- Side wall and legs of a cassette feeder that slopes at 23°; two of them carry its 8 kg.
- Datum: first magazine's front edge; u up the slope, w square to it.
- Three acetal blocks lie inside, with M4 screws at w -11, u 48, 83, 154.5, 189.5, 261, 296.
- At u 22, 128.5 and 235 a pusher's tongue passes, 38 mm wide, w 3 to 5. Its bend, of 2 mm inner radius, must enter so that the back stops flat on the wall, with 30 N. Below pass a 7 mm spring at w -11 and two 6 mm rods at w -25, 4.5 mm to each side.
- Bearing blocks: M3 threads at u 70 and 178, w -56 and -88.
- Deck bars, 15 mm square: M4 threads at (30.8, -188.5) and (148.9, -178.9).
- 800 a year.

All the interfaces lie in one plane, so this is a flat laser-cut plate of 2 mm steel DC01, painted black. Cutting every hole in one setting keeps blocks, shaft and pushers in line, and one plate serves both sides.

The tongue's window is 39.2 mm wide, 0.6 mm more than the tongue at each end. It runs from w 0.3 to 5.7: the room below the tongue takes the bend, so the pusher's back can stop flat against the plate. One 16.4 mm slot takes both guide rods, and an 8 mm hole the spring.

Two legs, 36 mm wide at the top, run down past the bearing blocks and end level on the deck. Each plate carries about 39 N, which is little for them. Bearing blocks and deck bars tie the two plates together and keep the thin legs from swaying.

The part in CadQuery (millimetres):

```python
"""Outer plate."""

import math
import cadquery as cq

CLEAR = {2.5: 2.9, 3: 3.4, 4: 4.5, 5: 5.5, 6: 6.6}
FEED_ANGLE, FEED_PITCH = 23, 106.5
FEED_Y, FEED_Z = 338, 322  # front edge of the first magazine's floor
DECK_Z = 153
DECK_REAR_Z = 208
OUTER_T = 2
BOLT_W = -11
SLIDER_U = 22
SLIDER_W = 38
SLIDER_T = 2
BOLTS_U = (48, 83)
TONGUE_W = 5
ROD_D = 6
ROD_U = 4.5
ROD_W = -25
BLOCKS_U = (67, 175)
BLOCK_T = 6
BLOCK_SCREWS_W = (-56, -88)
FEEDER_FEET = ((440, DECK_Z), (545, DECK_REAR_Z))
BAR = 15


def sin(angle):
    return math.sin(math.radians(angle))


def cos(angle):
    return math.cos(math.radians(angle))


STATIONS = [k * FEED_PITCH for k in range(3)]
BOLTS = [u + bolt for u in STATIONS for bolt in BOLTS_U]
SLIDERS = [u + SLIDER_U for u in STATIONS]
BLOCK_SCREWS = [(u + BLOCK_T / 2, w) for u in BLOCKS_U for w in BLOCK_SCREWS_W]


def to_feed(y, z):
    """A point of the machine's side view, in u and w."""
    dy, dz = y - FEED_Y, z - FEED_Z
    return (dy * cos(FEED_ANGLE) + dz * sin(FEED_ANGLE), dz * cos(FEED_ANGLE) - dy * sin(FEED_ANGLE))


# corners (u, w) or (u, w, radius)
corners = [(8, 27, 3), (290, 27, 3), (302, -5, 3), (302, -33, 3)]
for u, (y, z) in list(zip(BLOCKS_U, FEEDER_FEET))[::-1]:
    corners += [(u + 21, -33, 4), (u + 21, -100, 10), to_feed(y + 10, z), to_feed(y - 10, z), (u - 15, -100, 10), (u - 15, -33, 4)]
corners += [(-8, -33, 3), (-8, -10, 3)]

plate = cq.Workplane("YZ").polyline([c[:2] for c in corners]).close().extrude(OUTER_T)
for u, w, radius in [c for c in corners if len(c) > 2]:
    plate = plate.edges(cq.selectors.NearestToPointSelector((OUTER_T / 2, u, w))).fillet(radius)

plate = (
    plate
    .pushPoints([(u, BOLT_W) for u in BOLTS] + [to_feed(y, z + BAR / 2) for y, z in FEEDER_FEET])
    .circle(CLEAR[4] / 2)
    .cutBlind(OUTER_T)
    .pushPoints([(u, BOLT_W) for u in SLIDERS])
    .circle(8 / 2)
    .cutBlind(OUTER_T)
    .pushPoints(BLOCK_SCREWS)
    .circle(CLEAR[3] / 2)
    .cutBlind(OUTER_T)
    # room for the two guide rods of each pair of magazines
    .pushPoints([(u, ROD_W) for u in SLIDERS])
    .slot2D(ROD_D + 1.4 + 2 * ROD_U, ROD_D + 1.4)
    .cutBlind(OUTER_T)
    # for the tongue and its bend
    .pushPoints([(u, TONGUE_W - SLIDER_T) for u in SLIDERS])
    .rect(SLIDER_W + 2 * 0.6, 2 * SLIDER_T + 2 * 0.7)
    .cutBlind(OUTER_T)
)

result = plate
```
